- Joins a hinge to the two bars of a parallelogram, whose pivots stand at right angles to the hinge.
- Datum: the hinge's axis and middle. Bar pivots lie 15.875 mm from it, 38.1 apart.
- Hinge: an eye 28.6 mm wide with a neck of 22 turns between two ears. Each ear holds two bearings, 12.7 mm outside and 4.76 wide, side by side from the eye outward; the outer one has a flange of 13.9 × 1.14. The whole stack is 50.8 long. At the elbow the neck, 10 thick, folds to within 41° of the line from hinge to bars; at the platform a block 28.6 wide and 16 thick, without a neck, leans up to 100° from straight.
- Bars: eyes of 15 mm, 12.57 thick over their bearing rings, on 4.75 mm pins. They swing 68° each way.
- In an emergency stop, about 445 N at a bar's bearing and 365 N at a hinge's (estimates).
- Keep it light. 30 a year.

Two forks at right angles leave thin ears that would spring under a drill. So the link starts as a solid 6061 block: bearing seats and pivot holes are reamed first, and only then are the slot and the fork opened, with light cuts.

The block is 50.8 mm wide, like the bearing stack, and 19 thick. That leaves 3.2 mm above and below each 12.73 mm seat, but only 1.6 toward the slot for the bars. A shallow 14.3 mm counterbore takes the flange and keeps it off the metal, so the balls carry no clamping force.

The fork is 29.6 mm wide, half a millimetre clear of the eye on each side. Deeper in, it narrows to 23.6, just enough for the neck. The slot for the bars is 12.6 mm, so the rings fit with 0.06 to spare. Each cheek is 3.2 mm; 445 N on 3.2 × 4.76 mm is 29 MPa.

The ears are rounded to R 8, and the forks' mouths have lead-ins for assembly.

CAD program (build123d, mm):

```python
"""Cross link. Its origin is the hinge, along y; x runs toward the bars."""

from build123d import *

IN = 25.4
LEAD = 0.3  # lead-in chamfer of bores and shaft ends
ENTRY = 0.5  # lead-in chamfer at the mouth of the slot for the bars
OFFSET = 5 / 8 * IN  # from a cross link's hinge to its pivots
BAR_SPACING = 1.5 * IN
EASY = 0.03
ARM_W = 9 / 8 * IN
WAIST_W = 22
HINGE_BEARING = (IN / 4, IN / 2, 4.76, 8.2, 13.9, 1.14)  # FR188: bore, outside, width, inner ring, flange, its thickness
PIVOT_BEARING = (4.76, IN / 2, 4.98, 6.9, 14.35, 1.07)  # FR3, static rating 490 N
RING_OUT = 0.4  # the inner rings stand out so far on each side
BAR_T = 3 / 8 * IN
LINK_W, LINK_T, EAR_R = 2 * IN, 0.75 * IN, 8
LINK_TOP, FORK_STEP, FORK_DEPTH, THROAT_W, SLOT_FLOOR = OFFSET + 7.5, 11, 19, WAIST_W + 1.6, 8
FLANGE_GAP, FORK_PLAY, SLOT_PLAY, FORK_ENTRY, FLANGE_ROOM_D = 0.05, 1, 0.06, 1, 14.3
HINGE_RING_L = HINGE_BEARING[2] + 2 * RING_OUT
HINGE_STACK = ARM_W + 4 * HINGE_RING_L
HINGE_SEAT_Y, PIVOT_SEAT_Z = HINGE_STACK / 2 - RING_OUT - HINGE_BEARING[5], BAR_T / 2 + FLANGE_GAP
FORK_W = ARM_W + FORK_PLAY
SLOT_W = 2 * (PIVOT_SEAT_Z + RING_OUT + PIVOT_BEARING[5]) + SLOT_PLAY


def both(x, *rest):
    return [(-x, *rest), (x, *rest)]


def facing(origin, normal):
    return Plane(origin, z_dir=normal)


class Bore(BasePartObject):
    """A hole that goes down from its location, with a lead-in or under a counterbore (diameter, depth)."""

    def __init__(self, d, depth, lead=0, counterbore=None):
        mouth = [(d + 2 * lead, 0), (d, -lead)] if lead else [(d, 0)]
        if counterbore:
            mouth = [(counterbore[0], 0), (counterbore[0], -counterbore[1]), (d, -counterbore[1])]
        half = Face(Wire.make_polygon([(x / 2, 0, z) for x, z in [(0, 0), *mouth, (d, -depth), (0, -depth)]]))
        super().__init__(Solid.revolve(half, 360, Axis.Z), mode=Mode.SUBTRACT)


PIVOTS = [(OFFSET, y) for y, in both(BAR_SPACING / 2)]
FLANGE_ROOM_L = LINK_W / 2 - HINGE_SEAT_Y + FLANGE_GAP


def mouth(x, width, lead):
    """The lead-in of a gap that opens at x, toward the side that the lead's sign gives."""
    with BuildSketch() as outline:
        Polygon((x, width / 2 + abs(lead)), (x - lead, width / 2), (x - lead, -width / 2), (x, -width / 2 - abs(lead)), align=None)
    return outline.sketch


def link_outline():
    with BuildSketch() as outline:
        with Locations((LINK_TOP, 0)):
            Rectangle(LINK_TOP + LINK_T / 2, LINK_T, align=(Align.MAX, Align.CENTER))
        fillet(outline.vertices().group_by(Axis.X)[0], EAR_R)
    return outline.sketch


with BuildPart() as link:
    extrude(Plane.XZ * link_outline(), LINK_W / 2, both=True)
    for depth, width in ((FORK_STEP, FORK_W), (FORK_DEPTH, THROAT_W)):
        with Locations((depth, 0, 0)):
            Box(LINK_W, width, LINK_T, align=(Align.MAX, Align.CENTER, Align.CENTER), mode=Mode.SUBTRACT)
    with Locations((SLOT_FLOOR, 0, 0)):
        Box(LINK_W, LINK_W, SLOT_W, align=(Align.MIN, Align.CENTER, Align.CENTER), mode=Mode.SUBTRACT)
    extrude(mouth(-LINK_T / 2, FORK_W, -FORK_ENTRY), LINK_T, both=True, mode=Mode.SUBTRACT)
    extrude(Plane.XZ * mouth(LINK_TOP, SLOT_W, ENTRY), LINK_W, both=True, mode=Mode.SUBTRACT)
    with Locations(*[facing((0, y, 0), (0, y, 0)) for y, in both(LINK_W / 2)]):
        Bore(FLANGE_ROOM_D, FLANGE_ROOM_L)
        with Locations((0, 0, -FLANGE_ROOM_L)):
            Bore(HINGE_BEARING[1] + EASY, (LINK_W - FORK_W) / 2, LEAD)
    with Locations(*[(x, y, LINK_T / 2) for x, y in PIVOTS]):
        Bore(PIVOT_BEARING[0], LINK_T, LEAD)

result = link.part
```
